At one corner of a belt conveyor a single part must hold the drive drum's bearing and the gearmotor. We make 60 conveyors a year, with one each.

Datum is the drum's axis and the outer face of the side rail. The rail is 40 mm high, starts 33 mm from the axis and has an 8 mm groove along its middle, for M6 slot nuts. A leg stands 200 mm from the axis. The bearing is 28 mm across and 7 mm wide and sits directly outside the datum face. A 14 mm shaft runs on outward through the part.

The gearmotor's flange seats 20 mm out. It has a 36 mm spigot, 1.3 mm high, and two M6 screws that reach in 10 mm, 30 mm from the axis toward the rail and 11 mm above and below it. The motor weighs 4.3 kg, centred 50 mm further out, and reacts with up to 22 N m. Belt pull is about 600 N along the rail.

Bearing seat and spigot recess must share one axis, so both belong in one solid piece. I mill it from 6061, from two sides, and anodise it.

It is a 20 mm plate, 40 mm high like the rail, rounded about the drum's axis and reaching 136 mm from it along the rail. The rail side has the 28 mm seat, 7 mm deep. A 24 mm bore leaves a shoulder for the bearing and lets the shaft through. Outside is the 36 mm recess, 1.5 mm deep.

The flange's M6 threads are 12 mm deep, two diameters in aluminium. They sit √(30² + 11²) = 32 mm from the axis, so 22 N m puts about 340 N on each screw.

Two M6 screws, 60 and 105 mm from the axis, hold it to the rail. Their 11 mm counterbores leave 5 mm under the heads, so short screws reach the nuts. Tongues 7.8 mm wide and 3 mm high keep it in line in the groove. Along the rail only friction resists the belt's 600 N, so these screws need their full torque.

The model, in CadQuery:

```python
"""Motor holder."""

import cadquery as cq

PITCH = {3: 0.5, 4: 0.7, 5: 0.8, 6: 1, 8: 1.25}  # ISO 261
CORE = {3: 2.5, 4: 3.3, 5: 4.2, 6: 5, 8: 6.8}
CLEAR = {3: 3.4, 4: 4.5, 5: 5.5, 6: 6.6, 8: 9}  # ISO 273
LEAD_IN = 0.4
PROFILE = 40
HALF = PROFILE / 2
B6902_OUTSIDE, B6902_WIDE = 28, 7
WINDOW_D = 24
PILOT_D = 36
PILOT_DEEP = 1.5
HOLDER_LONG, HOLDER_THICK, HOLDER_SCREWS, HOLDER_SEAT, HOLDER_EDGE = 136, 20, (60, 105), 5, 0.8
TONGUE_WIDE, TONGUE_HIGH, TONGUE_FROM = 7.8, 3, 30
GEAR_FLANGE_SCREWS = [(30, 11), (30, -11)]


def tongue_spans(long, screws):
    """The tongues that guide a holder in the rail's groove, on both sides of its screws."""
    return [(TONGUE_FROM, screws[0] - 7), (screws[1] + 7, long)]


long = HOLDER_LONG
thick = HOLDER_THICK
screws = HOLDER_SCREWS

piece = (
    cq.Workplane("XY")
    .moveTo(0, HALF)
    .threePointArc((-HALF, 0), (0, -HALF))
    .lineTo(long, -HALF)
    .lineTo(long, HALF)
    .close()
    .extrude(thick)
    .edges("|Z and >X")
    .fillet(2)
    .faces(">Z")
    .edges()
    .chamfer(HOLDER_EDGE)
)

for start, end in tongue_spans(long, screws):
    tongue = cq.Workplane("XY").box(end - start, TONGUE_WIDE, TONGUE_HIGH, centered=(False, True, False))
    piece = piece.union(tongue.translate((start, 0, -TONGUE_HIGH)))

# Bearing seat with its lead-in, window and pilot recess
opening = (
    cq.Workplane("XZ")
    .polyline([
        (0, 0),
        (B6902_OUTSIDE / 2 + LEAD_IN, 0),
        (B6902_OUTSIDE / 2, LEAD_IN),
        (B6902_OUTSIDE / 2, B6902_WIDE),
        (WINDOW_D / 2, B6902_WIDE),
        (WINDOW_D / 2, thick - PILOT_DEEP),
        (PILOT_D / 2, thick - PILOT_DEEP),
        (PILOT_D / 2, thick),
        (0, thick),
    ])
    .close()
    .revolve(360, (0, 0), (0, 1))
)
piece = piece.cut(opening)

# Screws to the rail
piece = (
    piece.copyWorkplane(cq.Workplane("XY", origin=(0, 0, thick)))
    .pushPoints([(x, 0) for x in screws])
    .cboreHole(CLEAR[6], 11, thick - HOLDER_SEAT)
)

# Tapped holes, with the core drilled three pitches deeper than the thread
result = (
    piece.copyWorkplane(cq.Workplane("XY", origin=(0, 0, thick)))
    .pushPoints(GEAR_FLANGE_SCREWS)
    .cboreHole(CORE[6], 6, 12, depth=12 + 3 * PITCH[6])
)
```
